Please design the rod that links the thumb knob of a 50 µL pipette to its piston, and that stops the plunger's upward travel. Heights are from the underside of a fixed acetal shelf, with the plunger at rest.

- **Shelf and hub:** a Ø5.3 mm guide hole runs from 0 to 8.5 mm, with a 0.4 mm chamfer at its lower end. The rod is fitted from below and must stop against the shelf's underside.
- **Knob (polypropylene):** its Ø4.7 mm blind hole opens downward at 28.5 mm and ends at 36 mm. It must stay fast.
- **Piston head:** the rod's lower end rests loosely in a Ø5.4 mm socket, whose floor is at -52.5 mm and has a 0.5 mm corner radius. The head leaves with the piston for cleaning.
- **Bore below the shelf:** Ø13.6 mm.

The rod moves 13.45 mm down. Thumb overload leaves through the knob's own stop, so endwise the rod carries only the return spring and seal drag, 8.3 N at most. The knob's height sets the stroke at 4.91 µL per mm; a nut adjusts 1 mm either way. Quantity: 30,000 a year.

A rod with one stop and one fixed end can be made from wire, so this is Ø5 mm stainless 304 with a headed collar. The collar is part of the rod and can't shift, which matters because 0.1 mm of stroke is 0.49 µL.

The collar is Ø9 × 2 mm. It holds about 6.5 mm of wire, or 1.3 diameters, which one blow can gather. Its top face meets the shelf 52.5 mm above the lower end.

The shank has 0.15 mm of clearance a side in the hub. It stays plain up to 27.7 mm above the shelf's underside, so after 13.45 mm of travel only smooth steel is in the guide.

The top 8 mm is Ø4.8 and knurled where it sits in the knob, a 0.1 mm press. Being thinner than the shank, the knurl doesn't scrape the hub when the rod is fitted. The rod ends at the floor of the knob's hole, which fixes the knob's height.

A 0.6 mm chamfer at the lower end clears the socket's corner radius.

The part in CadQuery (millimetres):

```python
"""Plunger rod, upright, with its lower end at z = 0; the shelf's underside is at z = 52.5.

shelf_z, knob_z and head_z are heights above the end of the pipette's tip.
"""

import cadquery as cq

shelf_z = 216.5
knob_z = 245
head_z = 161.5
rod_d = 5
rod_grip = 7.5
rod_collar_d = 9
rod_collar_t = 2
knurl_d = 4.8
head_t = 2.5
rod_z = head_z + head_t
rod_l = knob_z + rod_grip - rod_z
rod_stop = shelf_z - rod_z
rod_outline = [(0, 0), (rod_d / 2 - 0.6, 0), (rod_d / 2, 0.6), (rod_d / 2, rod_stop - rod_collar_t - 0.3), (rod_d / 2 + 0.3, rod_stop - rod_collar_t),
               (rod_collar_d / 2 - 0.3, rod_stop - rod_collar_t), (rod_collar_d / 2, rod_stop - rod_collar_t + 0.3), (rod_collar_d / 2, rod_stop - 0.3),
               (rod_collar_d / 2 - 0.3, rod_stop), (rod_d / 2 + 0.3, rod_stop), (rod_d / 2, rod_stop + 0.3), (rod_d / 2, rod_l - rod_grip - 0.8),
               (knurl_d / 2, rod_l - rod_grip - 0.5), (knurl_d / 2, rod_l - 0.5), (knurl_d / 2 - 0.4, rod_l), (0, rod_l)]

rod = cq.Workplane("XZ").polyline(rod_outline).close().revolve(360, (0, 0, 0), (0, 1, 0))

result = rod
```
